Disc springs clamp a machining centre's pallet by pressing a moving plate down, and two posts hold the springs' upper ends; each post is pulled with 6.5 kN when clamped and with up to 18.8 kN when air lifts the plate. Heights count from the top of the 18 mm iron plate that the post stands on, whose underside lies flat on the table: the moving plate's 6 mm web, with a 33 mm hole, lies at 1 to 7 mm, the springs (five discs 2.7 mm thick, 100 mm outside, 51 mm inside, facing up and down in turn, the lowest on its outer edge) fill 7 to 31 mm in the plate's 102 mm pocket, and the clamped pallet is at 38 mm. The post must also centre the springs and stop the web after 5.5 mm of lift; coolant can reach it, and the yearly need is 240.

One turned piece does three jobs by its steps. A 32 mm shank passes the web's hole. At 12.5 mm it widens to 50 mm, and there the rising web stops after 12.5 - 7 = 5.5 mm. The same 50 mm length centres the upper four springs with 0.5 mm of play all round. It misses the lowest: clamped, each disc is 24 / 5 = 4.8 mm high, so that one's bore lies at 9.1 to 11.8 mm, below the step. In its pocket it can sit 1 mm off centre, and then it would catch a sharp edge on the step by 0.5 mm and stop the lift early. So that edge has a 1 mm x 45° chamfer, which leads the bore over it and leaves the web a stop face 48 mm across. A 68 mm head then covers their inner edge by 8.5 mm.

The head is 5.5 mm thick and ends 1.5 mm under the pallet. A raised hexagon has no room there, so two 6.5 mm holes take a pin spanner.

Below, an M20 x 1.5 thread goes 17 mm into the 18 mm plate and stays clear of the table. The weakest section is the thread's 17.6 mm relief: 18,800 / (π/4 x 17.6²) = 77 MPa. 42CrMo4 bar carries that with a wide margin, which suits a part loaded at every pallet change. It is blackened.

CAD program (build123d, mm):

```python
"""Clamp post."""

import math
from functools import cache
from build123d import *

PALLET_LIFT = 4
CLAMP_OPEN = 1.5
CLAMP_LIFT = PALLET_LIFT + CLAMP_OPEN
CLAMP_SPRING = (100, 51)
CLAMP_SPRING_Z = (7, 31)
ADD = Mode.ADD
CUT = Mode.SUBTRACT
RIGHT = (1, 0, 0)
BACK = (0, 1, 0)
UP = (0, 0, 1)
WAY = {"X": RIGHT, "Y": BACK, "Z": UP}


def across(axis, at):
    """The sketch plane square to an axis. Its coordinates are y, z for X; x, z for Y; x, y for Z."""
    return {"X": Plane.YZ.offset(at), "Y": Plane.XZ.offset(-at), "Z": Plane.XY.offset(at)}[axis]


def polar(radius, angle, about=(0, 0)):
    return about[0] + radius * math.cos(math.radians(angle)), about[1] + radius * math.sin(math.radians(angle))


def bolt_circle(d, n, start=45, about=(0, 0)):
    return [polar(d / 2, start + 360 * k / n, about) for k in range(n)]


def outline(points):
    """A face within the corners (u, v), rounded where a radius follows."""
    if sum(p[0] * q[1] - q[0] * p[1] for p, q in zip(points, [*points[1:], points[0]])) < 0:
        points = points[::-1]
    corners, turns = [Vector(p[0], p[1]) for p in points], []
    for k, corner in enumerate(corners):
        r = points[k][2] if len(points[k]) > 2 else 0
        a, b = (corners[k - 1] - corner).normalized(), (corners[(k + 1) % len(corners)] - corner).normalized()
        half = math.radians(a.get_angle(b)) / 2
        turns.append([corner + a * (r / math.tan(half)), corner + (a + b).normalized() * (r / math.sin(half) - r), corner + b * (r / math.tan(half))] if r else [corner])
    edges = []
    for turn, after in zip(turns, [*turns[1:], turns[0]]):
        if len(turn) == 3:
            edges.append(Edge.make_three_point_arc(*turn))
        if (turn[-1] - after[0]).length > 1e-6:
            edges.append(Edge.make_line(turn[-1], after[0]))
    return Face(Wire(edges))


def rod(axis, span, d, *centres, mode=ADD):
    """Round bosses or holes along an axis."""
    discs = [across(axis, min(span)) * Pos(*c) * Face(Wire.make_circle(d / 2)) for c in centres or [(0, 0)]]
    extrude(discs, max(span) - min(span), dir=WAY[axis], mode=mode)


def turned(profile, mode=ADD):
    """Revolves a profile of (diameter, z) about z."""
    revolve(Plane.XZ * outline([(p[0] / 2, *p[1:]) for p in profile]), Axis.Z, mode=mode)


@cache
def make_clamp_post():  # its head carries the disc springs, and its step ends the lift; the step's chamfer leads the lowest spring's bore over it
    step, head, guide = CLAMP_SPRING_Z[0] + CLAMP_LIFT, CLAMP_SPRING_Z[1], CLAMP_SPRING[1] - 1
    with BuildPart() as post:
        turned([(0, -17), (17.6, -17), (20, -15.8), (20, -3), (17.6, -3), (17.6, 0), (32, 0), (32, step), (guide - 2, step), (guide, step + 1), (guide, head), (68, head), (68, head + 5.5), (0, head + 5.5)])  # M20 x 1.5
        rod("Z", (head - 3, head + 5.5), 6.5, *bolt_circle(24, 2, 0), mode=CUT)  # for a pin spanner
    return post.part


result = make_clamp_post()
```
